Requirements for a small guide inside a bottle's neck. It sets the angle at which a round insert, carrying electronics, sits in a floating beacon.

- Datum: the bottle's axis, and the plane where the neck's bore begins. Positive is toward the mouth.
- Bore: 53 mm. Behind the datum it flares at 45° to 57 mm.
- The mouth's rim is at +19.3 mm; the cap's lip reaches in to +16 mm.
- The insert slides in from the mouth and rests between 0 and +9 mm. Its keyway is 8.3 mm wide, with a flat floor 23.2 mm from the axis.
- The insert may arrive slightly turned and must find its way.
- A hand can twist the insert with 0.5 N·m.
- The bottle may not be drilled. The part is fitted by finger through the mouth.
- Damp air; 20 a year.

With drilling ruled out, I glue the key to the bore with epoxy. Its back is curved to 26.3 mm radius, which leaves 0.2 mm for the glue. A twist of 0.5 N·m at 24 mm is 21 N; over roughly 100 mm² of glue that is 0.2 MPa.

The key is 8 mm wide, so it has 0.15 mm a side in the keyway. Its curved face lies 24 mm from the axis and, with the insert centred, clears the keyway's flat floor by at least 0.4 mm, so the flanks guide.

A heel reaches 1.5 mm behind the datum and hooks into the 45° flare. It gives the finger a definite stop and keeps the key from being drawn out with the insert. The other end stops at +13 mm, 3 mm short of the cap's lip. Over its last 2.5 mm it narrows from 8 to 3 mm and its face slopes back, to catch a turned insert.

It is PETG, printed standing on the heel, so glue face and flanks are upright and need no support.

The part in CadQuery (millimetres):

```python
"""Neck key. Its origin lies on the bottle's axis, where the neck's bore begins."""

import cadquery as cq

BODY_R = 45
SHOULDER_X = 187
BORE_R = 26.5
GLUE_PLAY = 0.2  # for epoxy
KEY_W, KEY_H, KEY_END_X, KEY_HEEL, KEY_POINT = 8, 2.5, 200, 1.5, 2.5


def mirrored(half):
    """A symmetric outline from its right half."""
    return [*half, *[(-y, z) for y, z in reversed(half)]]


back_r, face_r, end = BORE_R - GLUE_PLAY, BORE_R - KEY_H, KEY_END_X - SHOULDER_X
outline = (
    cq.Workplane("YZ")
    .polyline(mirrored([(KEY_W / 2, -KEY_HEEL), (KEY_W / 2, end - KEY_POINT), (KEY_W / 2 - KEY_POINT, end)]))
    .close()
    .extrude(BODY_R)
)
key = (
    cq.Workplane("XZ")
    .polyline([(face_r, -KEY_HEEL), (back_r + KEY_HEEL, -KEY_HEEL), (back_r, 0), (back_r, end), (face_r + 1, end), (face_r, end - KEY_POINT)])
    .close()
    .revolve(360, (0, 0), (0, 1))
    .intersect(outline)
)

result = key
```
